- This sheet builds the two cores that carry a servo motor's magnets, each core 21 mm long.
- Shaft: ground to 22.04 mm, with one keyway for both cores, 3 mm wide, its floor 9.5 mm from the axis.
- Magnets: ten arcs to a core, 36° apart, each spanning 33°, with an inner radius of 18.33 mm. Their own pull holds them on the core, under a wound band of glass-fibre tape and epoxy, and they need locating round the rim.
- The two rows must stand 3° apart, to cancel cogging.
- Torque: 7.16 N m peak, at 3,000 rpm.
- Each core should reach the shaft as one solid stack.
- The press delivers one piece a stroke; 840,000 are needed a year.

The magnets turn with the core, so its field hardly changes and thicker sheet will do. I use 0.5 mm M400-50A, stamped, 42 sheets to a core.

One sheet serves both rows. Its key tab stands 1.5° off a magnet's centre, so turning one core over sets the rows 3° apart on the same keyway. The tab is 2.94 mm wide and ends 0.3 mm above the keyway's floor. The bore is 22.00 mm, a 0.04 mm press on the shaft.

Ten ribs, 0.8 mm wide and 0.6 mm high, stand between the magnets and place them.

Five half-sheared pegs, 2.02 mm across and 0.25 mm high, press into 2.00 mm recesses in the next sheet and lock the core together. Five 2.5 mm holes lie midway between them. When the cores meet face to face, the end pegs of each drop into the other's holes, so the faces close.

CAD program (build123d, mm):

```python
"""Rotor lamination. The tab stands half the skew off a pole, so a core that is turned over is skewed against the other.
Five half-sheared pegs lock each sheet in the next; those of a core's last sheet lie in the other core's holes."""

import math
from build123d import *

POLES, CORE_D, CORE_BORE, SKEW = 10, 36.6, 22, 3
CORE_SHEET = 0.5
POLE_RIB, CORE_HOLE, CORE_HOLE_AT, CORE_HOLE_ANGLE = (0.8, 0.6), 2.5, 14.5, 18
INTERLOCK_D, INTERLOCK_H, INTERLOCK_PRESS = 2, 0.25, 0.02
TAB_W, TAB_H, TAB_PLAY = 3, 1.2, 0.06
DOWN = (Align.CENTER, Align.CENTER, Align.MAX)


def polar(r, degrees):
    return r * math.cos(math.radians(degrees)), r * math.sin(math.radians(degrees))


CORE_HOLES, INTERLOCKS = ([polar(CORE_HOLE_AT, side * CORE_HOLE_ANGLE + 720 / POLES * k) for k in range(POLES // 2)] for side in (1, -1))

with BuildPart() as sheet:
    with BuildSketch():
        Circle(CORE_D / 2)
        with PolarLocations(CORE_D / 2, POLES, SKEW / 2 + 180 / POLES):
            Rectangle(2 * POLE_RIB[1], POLE_RIB[0])
        Circle(CORE_BORE / 2, mode=Mode.SUBTRACT)
        with Locations((CORE_BORE / 2, 0)):
            Rectangle(2 * TAB_H, TAB_W - TAB_PLAY)
        with Locations(*CORE_HOLES):
            Circle(CORE_HOLE / 2, mode=Mode.SUBTRACT)
    extrude(amount=CORE_SHEET)
    with Locations(*INTERLOCKS):
        Cylinder((INTERLOCK_D + INTERLOCK_PRESS) / 2, INTERLOCK_H, align=DOWN)
        with Locations((0, 0, CORE_SHEET)):
            Cylinder(INTERLOCK_D / 2, INTERLOCK_H, align=DOWN, mode=Mode.SUBTRACT)

result = sheet.part
```
